In a sewer crawler's side gearbox, this gear turns a wheel axle. Measure from the inner ring face of the axle's bearing, inward. The axle has a hexagon 9.92 mm across flats, its corners turned down to 11.2 mm across. It meshes with 25-tooth, module 1, 20° idlers at 27.5 mm centres, whose teeth lie from 2 to 8 mm; the case wall is at 8.5 mm. A clamping face 15 mm across presses at 4.8 mm, and the disc or hub behind it fills the space further in. Between bearing and idlers the gear passes a 25 mm hole. Peak torque is 6.5 N m, in grease, and 1,800 are needed a year.

The centres fix the tooth count: 2 × 27.5 − 25 = 30 teeth. At peak a tooth carries 6.5 / 0.015 = 433 N. On 6 mm of width that is about 200 MPa at its root, so I choose 42CrMo4, turned, broached, hobbed and hardened.

The drive is a hexagon bore, 10 mm across flats. Its corners are rounded to 0.6 mm, so that the quench starts no crack there. An 18.5 mm hub reaches 2 mm past the teeth to the bearing's inner ring and clears the 25 mm hole.

The clamping piece needs room inside the gear's own width, because the wall is only 0.5 mm beyond the teeth. A recess 16.5 mm across and 3.2 mm deep takes it. That leaves 4.8 mm of hexagon, and 5.5 mm of rim between recess and tooth roots.

The model, in build123d:

```python
"""Axle gear. z runs outward along the axle; the bearing's inner ring face lies at z = -5.5."""

import math
from collections import namedtuple
from build123d import *

Z = (0, 0, 1)
Turned = namedtuple("Turned", "outer inner threads", defaults=((), ()))
HULL_X = 37
COVER_T = 7
CASE_X = 30
MODULE = 1
AXLE_TEETH = 30
GEAR_W = 6
GEAR_Z = CASE_X + 0.5 - HULL_X - COVER_T
AXLE_BEARING = (15, 32, 9)
BEARING_Z = (-5.5, AXLE_BEARING[2] - 5.5)
GEAR_HEX = 10
GEAR_HUB = 18.5
RETAINER_T = 3.2


def polar(r, degrees):
    return r * math.cos(math.radians(degrees)), r * math.sin(math.radians(degrees))


def corners(rows):
    """Rows of a turned section as (radius, z, arc radius), with their chamfers worked in."""
    rows = [(row[0] / 2, row[1], *row[2:], 0, 0)[:4] for row in rows]
    out = []
    for k, (r, z, edge, arc) in enumerate(rows):
        for other in (rows[k - 1], rows[(k + 1) % len(rows)]) if edge else (None,):
            step = edge / math.dist((r, z), other[:2]) if edge else 0
            out.append((r + (other[0] - r) * step, z + (other[1] - z) * step, 0) if edge else (r, z, arc))
    return out


def outline(turned):
    """The closed half section: up the outside, down the bore."""
    inner = turned.inner or [(0, turned.outer[0][1]), (0, turned.outer[-1][1])]
    return corners([*turned.outer, *inner[::-1]])


def half_section(turned):
    points = outline(turned)
    with BuildSketch(Plane.XZ) as section:
        with BuildLine():
            for a, b in zip(points[-1:] + points, points):
                RadiusArc(a[:2], b[:2], -b[2]) if b[2] else Line(a[:2], b[:2])
        make_face()
    return section.sketch


def flank(module, teeth, backlash):
    """Radius and half angle of a 20 degree involute tooth at its root, the start of the flank, the pitch circle and the tip."""
    pitch = module * teeth / 2
    base, root = pitch * math.cos(math.radians(20)), pitch - 1.25 * module
    roll = lambda r: math.sqrt(max(r / base, 1) ** 2 - 1) - math.acos(min(base / r, 1))
    half = lambda r: math.degrees((math.pi * module / 2 - backlash) / (2 * pitch) + roll(pitch) - roll(r))
    return [(r, half(r)) for r in (root, max(base, root + 0.25 * module), pitch, pitch + module)]


BACKLASH = 0.08  # of the module


def tooth_gaps(module, teeth, z):
    """What the hob takes out of a blank; a tooth stands on +x."""
    side = [polar(r, 180 / teeth - half) for r, half in flank(module, teeth, BACKLASH * module)]
    with BuildSketch() as gap:
        with BuildLine():
            Polyline((side[0][0], -side[0][1]), *side[:2])
            ThreePointArc(*side[1:])
            Polyline(side[3], (side[3][0] + module, 0), (side[3][0], -side[3][1]))
            ThreePointArc(*[(u, -v) for u, v in side[1:]])
            Line(*[(u, -v) for u, v in side[:2]])
        make_face()
    return Sketch([Pos(0, 0, z) * place * gap.face() for place in PolarLocations(0, teeth, 180 / teeth).local_locations])


GEAR_FLOOR = GEAR_Z + RETAINER_T
AXLE_GEAR = Turned([(MODULE * (AXLE_TEETH + 2), GEAR_Z), (MODULE * (AXLE_TEETH + 2), GEAR_Z + GEAR_W), (GEAR_HUB, GEAR_Z + GEAR_W, 0.6), (GEAR_HUB, BEARING_Z[0])],
                   [(16.5, GEAR_Z), (16.5, GEAR_FLOOR, 0.6), (GEAR_HEX - 0.2, GEAR_FLOOR), (GEAR_HEX - 0.2, BEARING_Z[0])])


def gear_bore(z):
    """Round corners, so that the quench starts no crack."""
    with BuildSketch(Plane.XY.offset(z)) as sketch:
        RegularPolygon(GEAR_HEX / 2, 6, major_radius=False)
        fillet(sketch.vertices(), 0.6)
    return sketch.sketch


blank = AXLE_GEAR
module = MODULE
teeth = AXLE_TEETH
bore = gear_bore(GEAR_Z)

low, high = blank.outer[0][1], blank.outer[-1][1]
with BuildPart() as wheel:
    revolve(half_section(blank), Axis.Z)
    extrude(tooth_gaps(module, teeth, low), high - low, dir=Z, mode=Mode.SUBTRACT)
    if bore:
        extrude(bore, high - low, mode=Mode.SUBTRACT)

result = wheel.part
```
